Make a mount for the two small belt motors in a robot's forearm. One design must serve both places: 500 a year.

Datum: the motor's axis on the forearm's side face; x along the forearm, z across it.
- The motor hangs in a window that runs from z = −22.5 to 22.5 and from x = −24 to 35. Its 40 mm square flange is level with the face and has a 30 mm pilot and four M4 screws on a 46 mm circle.
- The face has M3 threads at x = ±14, z = ±26.5.
- Cover bosses 8.8 mm across stand beside it: at one place at x = 0, z = ±34.5 and x = −28, z = ±32.5; at the other at x = 16, z = ±37.3 and x = −25, z = ±36.7.
- The belt pulley begins 4.5 mm above the face.
- The motor must move 4 mm along x to tighten its belt.
- Belt pull is up to 40 N; the motor weighs 0.52 kg. The space is dry and closed.

The pulley leaves 4.5 mm above the face, so I take 4 mm S235: it clears by 0.5 mm and gives the M4 motor screws one diameter of thread. Aluminium would fit too, but its threads would be weaker at this depth.

The plate bridges the window and rests on both edges, 41.6 mm long and 62 mm across. Four slots, 3.4 wide, give the 4 mm of travel. A plain rectangle would hit the cover bosses at x = 0, so each end has a shallow hollow of 9 mm radius. With the plate at the end of its travel, about 0.7 mm remains to the boss, and 2.5 mm to those at x = −28. At the other place the bosses stand clear of the plate's ends, so one plate does for both motors. It is laser-cut, tapped, tumbled and zinc plated.

CAD program (CadQuery, mm):

```python
"""Wrist motor plate. The origin is the motor's axis on the forearm's side face; x runs along the forearm, y across it (the brief's z), and z out from the face."""

import math
import cadquery as cq

CLEAR = {3: 3.4}


def polar(radius, angle, centre=(0, 0)):
    return centre[0] + radius * math.cos(math.radians(angle)), centre[1] + radius * math.sin(math.radians(angle))


def grid(us, vs, centre=(0, 0)):
    return [(centre[0] + u, centre[1] + v) for u in us for v in vs]


SERVO_PILOT, SERVO_PCD, SERVO_SCREW = 30, 46, 4
SLOT_TRAVEL = 4  # a motor plate slides this far to tension its belt
SMALL_PLATE_T = 4
WRIST_PLATE_SCREWS = grid((-14, 14), (-26.5, 26.5))


def tangents(circles):
    """An outline runs anticlockwise round circles (u, v, radius; negative for a hollow curve): each arc's start, middle and end."""
    normals = [math.degrees(math.atan2(b[1] - a[1], b[0] - a[0]) - math.acos((a[2] - b[2]) / math.dist(a[:2], b[:2]))) for a, b in zip(circles, circles[1:] + circles[:1])]
    arcs = []
    for (u, v, r), start, end in zip(circles, normals[-1:] + normals, normals):
        sweep = (end - start) % 360 - 360 * (r < 0)
        arcs.append([polar(r, start + sweep * part, (u, v)) for part in (0, 0.5, 1)])
    return arcs


def outline(circles):
    """The closed wire of an outline."""
    arcs = tangents(circles)
    wire = cq.Workplane("XY").moveTo(*arcs[0][0]).threePointArc(*arcs[0][1:])
    for start, middle, end in arcs[1:]:
        wire = wire.lineTo(*start).threePointArc(middle, end)
    return wire.close()


def mirrored(circles):
    """The lower half of an outline, and its image above."""
    return circles + [(u, -v, r) for u, v, r in circles[::-1]]


# its waist passes a cover screw
rim = mirrored([(-16.3, -26.5, 4.5), (-11.7, -26.5, 4.5), (0, -38, -9), (11.7, -26.5, 4.5), (16.3, -26.5, 4.5)])

result = (
    outline(rim)
    .extrude(SMALL_PLATE_T)
    .faces(">Z")
    .workplane(origin=(0, 0, 0))
    .hole(SERVO_PILOT + 0.3)
    .pushPoints(WRIST_PLATE_SCREWS)
    .slot2D(SLOT_TRAVEL + CLEAR[3], CLEAR[3])
    .cutThruAll()
    .polarArray(SERVO_PCD / 2, 45, 360, 4)
    .hole(SERVO_SCREW)
)
```
